When a motorcycle falls on its left side, this part of the upper crash bars lands first. It links the upper bar to a clamp on the engine guard.

Positions are from the clamp's centre:

- The clamp's welded half is a shell of 15.7 mm outside radius round a steep tube, which runs down, forward and slightly outboard (0.94, 0.28, 0.18). Two ears on its inboard flank leave 25.4 mm between them.
- The upper bar is 25 mm across. The joint on its axis is 363 mm up, 13 mm rearward and 21 mm inboard. The bar runs fore-and-aft, rising 8.4° rearward.
- The widest point must lie at least 30 mm outside the upper bar, but no more than 40 mm outboard of the datum.
- About 200 mm up, the part must reach at least 170 mm forward, to shield the radiator.
- 1,000 N sideways at the widest point, without lasting bend.
- 600 a year; weather and salt.

The part must bulge outward near the top and forward lower down, then return to the clamp. One tube with two bends does it: 25 x 2.5 mm S355, draw bent at 50 mm radius for both, with straights between for the bender's clamp.

The elbow comes about 60 mm below the upper joint and stands 40 mm outside the bar. Seen from the side, it is about 97 mm from that joint. Even if the joint took the whole 1,000 N alone, the tube would see 97 Nm. On a section modulus of 906 mm³ that is 107 MPa, under a third of the 355 MPa yield.

The top is notched at 25 mm for the bar, the foot at 32 mm for the shell. The foot meets the steep tube at 60°, so its axis aims 8 mm below the clamp's centre. It then lands on the middle of the shell, between the ears.

The part in OpenSCAD (millimetres):

```openscad
// Left brace. Its origin is the upper joint, on the bar's axis, not the clamp's centre. +x is outboard, +y rearward, +z up.

$fn = 96;
bend_fn = 180;
eps = 0.01;

tube_d = 25;
wall = 2.5;  // drawn tube with a smooth bore
tube_r = tube_d / 2;
upper_radius = 50;
notch_back = 5;  // a notched end stops short of the axis that it meets, so its tips are blunt
main_corners = [[108, -6, 662], [281, 183, 625], [281, 473, 668]];
brace_corners = [[323, 278, 591], [295, 141, 492]];
brace_on_main = 174;
guard_top = [[186, 430, 411], [283, 371, 383], [313, 325, 229]];
clamp_t = 3;
clamp_notch = 32;
low_clamp_at = 101;  // from the guard's top corner
brace_aim = 8;  // the slanting leg aims off the clamp's middle, and so lands between the ears

function unit(v) = v / norm(v);

function way(a, b) = unit(b - a);

// The point on the run from a to b, so far from a
function along(a, b, distance) = a + way(a, b) * distance;

function square_to(direction, axis) = unit(direction - axis * (direction * axis));

// The hole saw's centre at a leg's foot, set so that the notch bears on the saddle's crown
function saddle_notch(corner, position, direction) =
    let (back = clamp_notch / 2 - tube_r - clamp_t)
    position + square_to(position - corner, direction) * back;

main_way = way(main_corners[1], main_corners[2]);
top = along(main_corners[1], main_corners[2], brace_on_main);
guard_way = way(guard_top[1], guard_top[2]);
foot = along(guard_top[1], guard_top[2], low_clamp_at + brace_aim);
saddle = saddle_notch(brace_corners[1], foot, guard_way);

// The centre line of the tube as it is bent, before its ends are notched
path = [
    for (point = [
        along(top, brace_corners[0], notch_back),
        each brace_corners,
        along(foot, brace_corners[1], notch_back)
    ]) point - top
];
last = len(path) - 1;

function is_end(i) = i == 0 || i == last;

// The angle that the tube turns through at a corner
function turn(i) = acos(way(path[i - 1], path[i]) * way(path[i], path[i + 1]));

// From a corner to where its bend begins
function setback(i) = is_end(i) ? 0 : upper_radius * tan(turn(i) / 2);

// Turns +z to the direction
module aim(direction) {
    rotate([0, acos(direction.z / norm(direction)), atan2(direction.y, direction.x)])
        children();
}

module bore(position, direction, d, length) {
    translate(position)
        aim(direction)
            cylinder(d = d, h = 2 * length, center = true);
}

module straight(i, r, past_end) {
    run = path[i + 1] - path[i];
    from = setback(i) - (is_end(i) ? past_end : eps);
    to = norm(run) - setback(i + 1) + (is_end(i + 1) ? past_end : eps);
    translate(path[i])
        aim(run)
            translate([0, 0, from])
                cylinder(r = r, h = to - from);
}

module bend(i, r) {
    y = way(path[i - 1], path[i]);
    x = -square_to(way(path[i], path[i + 1]), y);  // from the bend's centre to its start
    z = cross(x, y);
    centre = path[i] - y * setback(i) - x * upper_radius;
    multmatrix([
        [x.x, y.x, z.x, centre.x],
        [x.y, y.y, z.y, centre.y],
        [x.z, y.z, z.z, centre.z],
        [0, 0, 0, 1]
    ])
        rotate_extrude(angle = turn(i), $fn = bend_fn)
            translate([upper_radius, 0])
                circle(r = r, $fn = 96);
}

// A solid round bar along the centre line
module rod(r, past_end = 0) {
    for (i = [0 : last - 1]) straight(i, r, past_end);
    for (i = [1 : last - 1]) bend(i, r);
}

difference() {
    rod(tube_r);
    rod(tube_r - wall, past_end = eps);
    bore([0, 0, 0], main_way, tube_d, 2 * tube_d);
    bore(saddle - top, guard_way, clamp_notch, 2 * tube_d);
}
```
